Dust must stay out of a one-well culture tray while air gets in. This loose lid does that, seats one way round only, and carries the next full plates of a stack. Datum: the tray's centre on the bench, in mm; x lengthwise, y backwards.
- Tray rim: 122.55 x 82.05, R3, at z 14.35, 0.8 thick; the wall widens 0.5° downwards.
- A rib on each short wall at y -30.5: 1.6 wide, nose at x ±62.4, top at z 13.85.
- Stay inside 127.76 x 85.48, and above z 6.5, where gripper jaws end.
- Next tray's foot: supports 0.8 wide at x ±35 and ±50.5, inner ends at y ±38.1; others at y ±25, inner ends at x ±61.2. Lead-in 0.5, headroom 1.2. Load 4.2 N.
- See-through; gamma, damp 37 °C, ethanol wipes.
- 500,000 a year.

Spacers below and ridges above cross each other, which a formed sheet can't give, so the lid is injection moulded, in clear medical polystyrene.

Eight spacers rest on the rim and keep a 0.35 mm air gap. Centred, the 0.7 mm skirt hangs 0.4 mm or more off the wall and covers 7 mm of it, so the opening faces down. Its edge stops at z 7.3, above the jaws. A 0.3 mm chamfer in the mouth and sloping guides below the spacers centre the lid as it drops.

A 2.4 mm channel at each end takes the tray's rib. Reversed, the skirt catches on the ribs and the lid lies tilted.

Eight ridges stand 0.7 mm inside the next tray's supports. At 1 mm high they reach past its 0.5 mm lead-in and stay under the 1.2 mm headroom. The lid's top edge is rounded by only 0.5 mm, so the flat runs out to x 61.85 and the end supports, whose soles begin at x 61.7, land on it when the next tray is centred. Pushed endways by more than 0.15 mm, that tray loses the supports at one end and stands on the others.

The lid measures 84.5 mm wide and 127.0 mm over the channels, and stays inside the footprint even when pushed and twisted to the end of its play: a corner moved by 0.41 mm reaches y 42.66, inside the 42.74 allowed, and a channel moved by 0.34 mm reaches x 63.84, inside 63.88. That is why the skirt is so thin. With a 1 mm skirt and a 0.5 mm chamfer the lid would be 85.2 mm wide and 127.6 mm over the channels: inside when centred, but up to about 0.3 mm outside at the end of its play.

The model, in CadQuery:

```python
"""Lid. The lid, with the skirt's edge on z = 0."""

import math
import cadquery as cq

FOOT_L = 127.76
HEIGHT = 14.35
BODY_L = 122.8
BODY_W = 82.3
BLEND = 0.3  # inside corners
EDGE = 0.2  # round on rim and ridges
LEAD_IN = 0.3  # chamfer in the skirt's mouth
RIB_W = 0.8  # the next tray's supports, and the ridges
WALL = 1.2  # the tray's floor, ledges and lips
DRAFT = 0.5
NOTCH_D = 1.5
KEY_Y, KEY_W, KEY_OUT = -30.5, 1.6, 1
STACK_PLAY = 0.7  # a side
LID_L, LID_W, LID_H, LID_R = 125.0, 84.5, 8.5, 4  # outside of the skirt; its mouth is 0.8 over the tray's body
SKIRT, PANEL = 0.7, 1.1  # a thicker skirt leaves the footprint at the end of the lid's play
LID_DRAFT = 1
LID_EDGE = 0.5  # leaves the top flat under the next tray's end supports
KEY_PLAY = 0.4  # a side, at the skirt's edge
VENT = 0.35  # gap over the rim
SPACER_X, SPACER_Y, SPACER_L, SPACER_W = 25.5, 19, 6, 1
GUIDE_H, GUIDE_SLOPE = 4.5, 4
GUIDE_PLAY = 0.25  # a side, at the rim
RIDGE_Y, SIDE_RIDGE_L, END_RIDGE_L = 37, 26.5, 19
RIDGE_H = 1  # reaches past the lead-in of the foot above
RIM_L, RIM_W = (size - 2 * HEIGHT * math.tan(math.radians(DRAFT)) for size in (BODY_L, BODY_W))
NOTCH_X = FOOT_L / 2 - NOTCH_D
KEY_X = BODY_L / 2 + KEY_OUT - KEY_W / 2  # centre of the key's round nose
SOCKET_X = NOTCH_X - WALL
RIDGE_X = SOCKET_X - STACK_PLAY - RIB_W / 2
CEILING = LID_H - PANEL

channel = KEY_W + 2 * KEY_PLAY


def outline():
    """The skirt's outer edge: a rounded rectangle with a round nose over each key rib."""
    x, y = LID_L / 2, LID_W / 2
    nose = channel / 2 + SKIRT
    half = math.sqrt(nose**2 - (x - KEY_X) ** 2)  # half the nose's width where it leaves the side
    return (
        cq.Workplane("XY")
        .moveTo(-x + LID_R, -y)
        .lineTo(x - LID_R, -y)
        .tangentArcPoint((LID_R, LID_R))
        .lineTo(x, KEY_Y - half)
        .threePointArc((KEY_X + nose, KEY_Y), (x, KEY_Y + half))
        .lineTo(x, y - LID_R)
        .tangentArcPoint((-LID_R, LID_R))
        .lineTo(-x + LID_R, y)
        .tangentArcPoint((-LID_R, -LID_R))
        .lineTo(-x, KEY_Y + half)
        .threePointArc((-KEY_X - nose, KEY_Y), (-x, KEY_Y - half))
        .lineTo(-x, -y + LID_R)
        .tangentArcPoint((LID_R, -LID_R))
        .close()
    )


# Panel and skirt, with a channel for each key rib: the lid seats one way round only
lid = outline().extrude(LID_H, taper=LID_DRAFT).faces(">Z").edges().fillet(LID_EDGE)
mouth = (
    outline()
    .offset2D(-SKIRT)
    .extrude(CEILING, taper=LID_DRAFT)
    .faces(">Z")
    .edges()
    .fillet(BLEND)
)
lid = lid.cut(mouth)
mouth_edges = lid.faces("<Z").val().innerWires()[0].Edges()
lid = lid.newObject(mouth_edges).chamfer(LEAD_IN)

# Eight spacers rest on the rim and leave the vent gap; each runs on down the skirt as a sloping guide
spacers = (
    cq.Workplane("XY", origin=(0, 0, CEILING))
    .rarray(2 * SPACER_X, LID_W - SKIRT - SPACER_L, 2, 2)
    .rect(SPACER_W, SPACER_L)
    .rarray(LID_L - SKIRT - SPACER_L, 2 * SPACER_Y, 2, 2)
    .rect(SPACER_L, SPACER_W)
    .extrude(-GUIDE_H, taper=LID_DRAFT)
)
rim = (
    cq.Workplane("XY", origin=(0, 0, CEILING - VENT))
    .rect(RIM_L + 2 * GUIDE_PLAY, RIM_W + 2 * GUIDE_PLAY)
    .extrude(-GUIDE_H, taper=-GUIDE_SLOPE)
)
lid = lid.union(spacers.cut(rim))

# Eight stacking ridges
ridges = (
    cq.Workplane("XY", origin=(0, 0, LID_H))
    .rarray(2 * SPACER_X, 2 * RIDGE_Y, 2, 2)
    .slot2D(SIDE_RIDGE_L, RIB_W)
    .rarray(2 * RIDGE_X, 2 * SPACER_Y, 2, 2)
    .slot2D(END_RIDGE_L, RIB_W, 90)
    .extrude(RIDGE_H, taper=LID_DRAFT)
)
lid = lid.union(ridges).faces(">Z").edges().fillet(EDGE)

result = lid
```
